- The pin joins a balancer's rod to two lugs on a robot's lower arm.
- Lugs: bores of 30 mm in line, 55 mm apart inside and 116 mm over their outer faces. Each outer face has a flat of 46 mm round the bore.
- Between them: a rod-end ball, 51 mm wide, with a 30 mm bore.
- Load: a pull that varies between about 7 and 28 kN in every work cycle and now and then reaches 32 kN; never a push.
- It must go in from one side by hand, must not creep out, and must come out again for service.
- For both, the arm stands upright, where the springs still pull with about 7 kN. Four M8 screws through the back of the balancer's drum then jack its piston forward and take this pull off the pin.
- Number needed: 60 a year.

Bending decides the material. Taking each half of the 32 kN at the middle of its lug and of its half of the ball, the lever is 42.75 - 12.75 = 30 mm. The moment is 16 kN x 30 mm = 480 N m, and a 30 mm pin sees 180 MPa. Most of that repeats every cycle, which is too near mild steel's limits, so I use 42CrMo4. Shear is only 23 MPa.

The pin is turned from bar. The shank is 0.04 mm under 30, so it slides in by hand once the jacking screws carry the springs, and a 1 mm chamfer leads it through the second lug. It must not be driven out before they do: even with the arm upright, the rod would jump back 3 mm with 7 kN behind it, until the piston meets the drum's floor. With the arm leaning, the rod would fly back much farther, and the arm would lose its balance. A head of 42 x 8 mm sits on one flat.

The far end has an M12 thread for a screw, 25 mm long and set with thread-locking compound, and a hardened washer of 40 x 6 mm. A common M12 washer, 24 mm wide, would slip into the bore. The shank stops 0.5 mm short of the far lug's face, so the washer bears on the lug and draws the head tight.

The model, in build123d:

```python
"""Crank pin."""

from functools import cache
from build123d import *

PITCH = {3: 0.5, 4: 0.7, 5: 0.8, 6: 1, 8: 1.25, 10: 1.5, 12: 1.75, 16: 2, 20: 2.5, 30: 2}
SLIP = 0.04  # comes off a spigot that is pushed into its seat
CRANK_WIDTH = 116
CRANK_PIN = 30
FLIP = Rot(180, 0, 0)


def on(z, points=((0, 0),), about=(0, 0), under=False):
    """Places on the face at that height, looking up, or down if under."""
    return [Pos(about[0] + x, about[1] + y, z) * (FLIP if under else Pos()) for x, y in points]


def turned(*corners):
    """A solid of revolution about Z through corners (diameter, height) or (diameter, height, chamfer)."""
    points, outline = [Vector(c[0] / 2, 0, c[1]) for c in corners], []
    for k, corner in enumerate(corners):
        sides = (points[k - 1], points[(k + 1) % len(points)])
        outline += [points[k] + (p - points[k]).normalized() * corner[2] for p in sides] if len(corner) > 2 else [points[k]]
    return Solid.revolve(Face(Wire.make_polygon(outline)), 360, Axis.Z)


def cut(tool, places=None):
    """Takes the tool out of the part that is being built, at each place."""
    with Locations(*(places or [Pos()])):
        add(tool, mode=Mode.SUBTRACT)


def tapped(d, depth, drilled=None, above=0):
    """A tapped hole, drilled three pitches deeper or as deep as stated."""
    core, end = round(d - PITCH[d] + 0.01, 1), drilled or depth + 3 * PITCH[d]
    return turned((0, above), (d, above), (d, -depth), (core, -depth), (core, -end), (0, -end - 0.3 * core))


@cache
def make_crank_pin():
    """Its head bears on Z = 0; a washer and a screw hold the other end."""
    with BuildPart() as part:
        add(turned((0, 8), (42, 8, 1), (42, 0), (CRANK_PIN - SLIP, 0), (CRANK_PIN - SLIP, 0.5 - CRANK_WIDTH, 1), (0, 0.5 - CRANK_WIDTH)))
        cut(tapped(12, 24), on(0.5 - CRANK_WIDTH, under=True))
    return part.part


result = make_crank_pin()
```
